- One long side of the closed, welded body of a four-wheeled forest robot. It holds two wheel drives and keeps rain out.
- Datum: x and y from the robot's middle, z from the floor's top. Both ends are alike.
- Floor at z 0, rim at z 253.7. Their edges lie 0.9 mm inside y 100 (x 430 to 250), y 210 (to x 115) and y 298 (across the middle). End walls close it at x 430.
- At y 100: drive screws M6, x 279 and 299, z 57.7 and 134.7, into nuts on a bulkhead behind; 6 mm dowels, x 289, z 72.7 and 119.7; bumper arm M8, x 365 and 407, z 18.7 and 130.7, screwed from outside.
- At y 210: fender bracket M5, (197.1, 136.7) and (183, 122.6).
- At y 298: M5, (70, 99.7).
- On the step at x 250, y 148.5: M22 socket at z 69.7, M16 at z 226.7.
- Load: 780 N upward, 184 mm outside y 100, shared with the bulkhead.
- 40 a year.

The wall has to follow a stepped outline and stay watertight, so I make it from one strip instead of flat panels. Eight bends replace eight upright weld seams, and only the joints to the end walls remain. 5052-H32 bends and welds well; at 1.9 mm it takes an inside radius of 2.5 mm. Laser cutting and a press brake suit 40 a year.

Both ends carry the same holes, so the same piece, turned round, serves as the other side of the body.

The wall alone is too thin for the drive's 143 N m (780 N x 184 mm). The M6 screws therefore pass through 6.6 mm holes to the bulkhead's nuts. The laser cuts the dowel holes at 5 mm, and they are drilled and reamed to 6.03 mm after welding, since welding shifts the sheet. Cut at the finished size, they would leave nothing to ream; 5 mm leaves 0.5 mm all round. The dowels run on into the bulkhead, so I ask its designer to cut its dowel holes at 5 mm too, and both sheets are drilled and reamed together. The bumper arms' M8 bolts come from outside, so their holes are 10.5 mm, for nuts clinched into the wall. The sockets get 22.3 and 16.3 mm holes.

CAD program (CadQuery, mm):

```python
"""Side wall."""

import math
import cadquery as cq

WALL_T, SHEET_T = 1.9, 2.28  # aluminium sheet
PLATE_T = 3.04  # aluminium sheet, and steel for the bumper arms
DRIVE_PLATE_T = 9.53  # aluminium plate
BEND_R = 2.5  # inside radius
CLEAR = {5: 5.5, 6: 6.6}  # clearance holes
NOSE_X, NOSE_Y = 432, 100  # end boxes
MAIN_X, MAIN_Y = 250, 210  # main body
BOX_X, BOX_Y = 115, 298  # side boxes
TUB_Z, TUB_TOP = 168, 427
FLOOR_TOP, RIM_Z = TUB_Z + SHEET_T, TUB_TOP - PLATE_T
WALL_H = RIM_Z - FLOOR_TOP
PANEL_HOLE, LARGE_PANEL_HOLE = 16.3, 22.3  # for M16 and M22
POWER_SOCKET_Z, SIGNAL_SOCKET_Z = 240, 397  # beside each motor
SMALL_BAR = 20
ARM_BOLTS = [(x, z) for x in (365, 407) for z in (189, 301)]
ARM_NUT_HOLE = 10.5
FENDER_TOP = 375
FENDER_T = SHEET_T
FENDER_FLAT = (235, 395)  # x of the two bends on top
STEP_TOP = 280
STEP_SCREW_X = 70
STAY_X = 175
STAY_WALL_SCREWS = [(-10, -19), (10, -19)]
CASE_W = 78
AXLE_X, AXLE_Z = 310, 160
PLATE_SCREWS = [(x, z) for x in (-31, -11) for z in (68, 145)]  # beside the motor, where a straight driver reaches them from outside
PLATE_DOWELS = [(-21, z) for z in (83, 130)]
DOWEL_PILOT = 5  # drilled and reamed to 6.03 after welding, together with the bulkhead
CASE_Y = NOSE_Y + DRIVE_PLATE_T
WORM_AT = CASE_W / 2
MOTOR_Y = CASE_Y + WORM_AT
ENDS = (-1, 1)


def upright_at(corners):
    """Picks the edges that stand on corners (x, y), at both ends of the wall."""
    return lambda e: any(math.dist((abs(e.Center().x), e.Center().y), c) < 1e-4 for c in corners)


def plate_holes(points):
    """World x and z of holes in a rear drive plate."""
    return [(AXLE_X + x, AXLE_Z + z) for x, z in points]


# the two faces of the bent sheet, from the nose to the side box
stair = [(NOSE_X - WALL_T, NOSE_Y), (MAIN_X, NOSE_Y), (MAIN_X, MAIN_Y), (BOX_X, MAIN_Y), (BOX_X, BOX_Y)]
inner = [(NOSE_X - WALL_T, NOSE_Y - WALL_T)] + [(x - WALL_T, y - WALL_T) for x, y in stair[1:]]
section = stair + [(-x, y) for x, y in stair[::-1]] + [(-x, y) for x, y in inner] + inner[::-1]

wall = (
    cq.Workplane("XY")
    .polyline(section)
    .close()
    .extrude(WALL_H)
    .edges("|Z")
    .filter(upright_at([stair[1], inner[2], stair[3], inner[4]]))
    .fillet(BEND_R)
    .edges("|Z")
    .filter(upright_at([inner[1], stair[2], inner[3], stair[4]]))
    .fillet(BEND_R + WALL_T)
)

# under a fender's slope, at the wall
slope = cq.Plane(origin=(STAY_X, MAIN_Y, FENDER_TOP - FENDER_FLAT[0] + STAY_X), xDir=(0, 1, 0), normal=(-1, 0, 1))
stay = [slope.toWorldCoords((0, y, z - FENDER_T)) for y, z in STAY_WALL_SCREWS]

for y, points, d in (
    (NOSE_Y, plate_holes(PLATE_SCREWS), CLEAR[6]),
    (NOSE_Y, plate_holes(PLATE_DOWELS), DOWEL_PILOT),
    (NOSE_Y, ARM_BOLTS, ARM_NUT_HOLE),
    (MAIN_Y, [(p.x, p.z) for p in stay], CLEAR[5]),
    (BOX_Y, [(STEP_SCREW_X, STEP_TOP - SMALL_BAR / 2)], CLEAR[5]),
):
    wall = wall.cut(
        cq.Workplane("XZ", origin=(0, y, 0))
        .pushPoints([(a * x, z - FLOOR_TOP) for a in ENDS for x, z in points])
        .circle(d / 2)
        .extrude(WALL_T)
    )

for z, d in ((POWER_SOCKET_Z, LARGE_PANEL_HOLE), (SIGNAL_SOCKET_Z, PANEL_HOLE)):
    wall = wall.cut(
        cq.Workplane("YZ")
        .center(MOTOR_Y, z - FLOOR_TOP)
        .circle(d / 2)
        .extrude(MAIN_X, both=True)
    )

result = wall
```
